Please design the shaft for a drone's outrunner motor. Datum: the top face of the rotor bell; depths count downward.

The bell's roof is aluminium, 5 mm thick, with an 8 mm bore. Under it, loose on the shaft, follow a 5 mm collar, a 698 bearing (8 mm bore, 6 mm wide), an 11 mm spacer and a second 698. The stack ends at 33 mm and must be clamped tight through its inner rings. Below it are a 16.5 mm hole and free space.

On top of the bell lies the propeller hub, which has a 12 mm bore and is screwed to the bell. The shaft must centre it.

The propeller pulls up with 80 N. Motor torque goes straight from bell to hub, so the shaft sees only bearing drag. Rain gets in. Annual quantity: 200.

The propeller pulls the bell upward, so the shaft needs a head above the bell and something that catches the stack below. The head is 11.94 mm across and 3 mm high, and it also centres the hub in its 12 mm bore.

Below the head an 8.02 mm seat is pressed into the bell's roof. Then the shaft steps down to a 7.99 mm journal, on which bearings and spacers slide. Seat and journal are turned in one chucking, so the bell runs true. The seat is no thicker, because 0.04 mm of interference would stress the bell's bore to about 370 MPa, and aluminium 6061-T6 yields at 276 MPa. The seat's 0.02 mm halves that stress to about 185 MPa and still grips.

The shaft ends at 32.5 mm, half a millimetre short of the stack. A screw and washer in its M5 thread, 9 mm deep, therefore clamp the inner rings and not the shaft's end.

Stainless 303 turns easily and needs no coating, which would spoil the fits.

The part in build123d (millimetres):

```python
"""Motor shaft. Heights run upward along z; the bell's top face, from which the brief counts depths, is at z = 49."""

from build123d import *

PITCH = {2: 0.4, 2.5: 0.45, 3: 0.5, 4: 0.7, 5: 0.8, 6: 1}
SEAT = 16
BEARING = (8, 19, 6)
BELL_ROOF = 44
BELL_TOP = 49
SHAFT_HEAD = (12, 3)
SHAFT_THREAD = 9
CUT = Mode.SUBTRACT
UP = (0, 0, 1)


def rod(d, start, end, mode=Mode.ADD):
    """A cylinder from point to point."""
    way = Vector(end) - Vector(start)
    with Locations(Plane(start, z_dir=way)):
        Cylinder(d / 2, way.length, align=(Align.CENTER, Align.CENTER, Align.MIN), mode=mode)


def tapped(d, mouth, way, depth):
    """A blind thread; its core hole runs three pitches further."""
    mouth, way = Vector(mouth), Vector(way).normalized()
    rod(d, mouth, mouth + way * depth, CUT)
    rod(d - PITCH[d], mouth, mouth + way * (depth + 3 * PITCH[d]), CUT)


def outline(points, plane=Plane.XY):
    """A closed outline; a point with a third number is rounded to that radius."""
    with BuildSketch(plane) as shape:
        Polygon(*[p[:2] for p in points], align=None)
        for p in points:
            if len(p) > 2:
                fillet(shape.vertices().sort_by_distance((*p[:2], 0))[0], p[2])
    return shape.sketch


def turned(profile, axis=Axis.Z, mode=Mode.ADD):
    """Revolves points (radius, place along the axis) about z or x."""
    if axis == Axis.Z:
        revolve(outline(profile, Plane.XZ), axis, mode=mode)
    else:
        revolve(outline([(p[1], p[0], *p[2:]) for p in profile]), axis, mode=mode)


SHAFT_END = SEAT + 0.5
SHAFT_PROFILE = [(BEARING[0] / 2 - 0.3, SHAFT_END), (BEARING[0] / 2 - 0.005, SHAFT_END + 0.3), (BEARING[0] / 2 - 0.005, BELL_ROOF - 0.5), (BEARING[0] / 2 + 0.01, BELL_ROOF), (BEARING[0] / 2 + 0.01, BELL_TOP),
                 (SHAFT_HEAD[0] / 2 - 0.03, BELL_TOP), (SHAFT_HEAD[0] / 2 - 0.03, BELL_TOP + SHAFT_HEAD[1] - 0.4), (SHAFT_HEAD[0] / 2 - 0.43, BELL_TOP + SHAFT_HEAD[1])]

with BuildPart() as shaft:
    turned([(0, SHAFT_END), *SHAFT_PROFILE, (0, BELL_TOP + SHAFT_HEAD[1])])
    tapped(5, (0, 0, SHAFT_END), UP, SHAFT_THREAD)

result = shaft.part
```
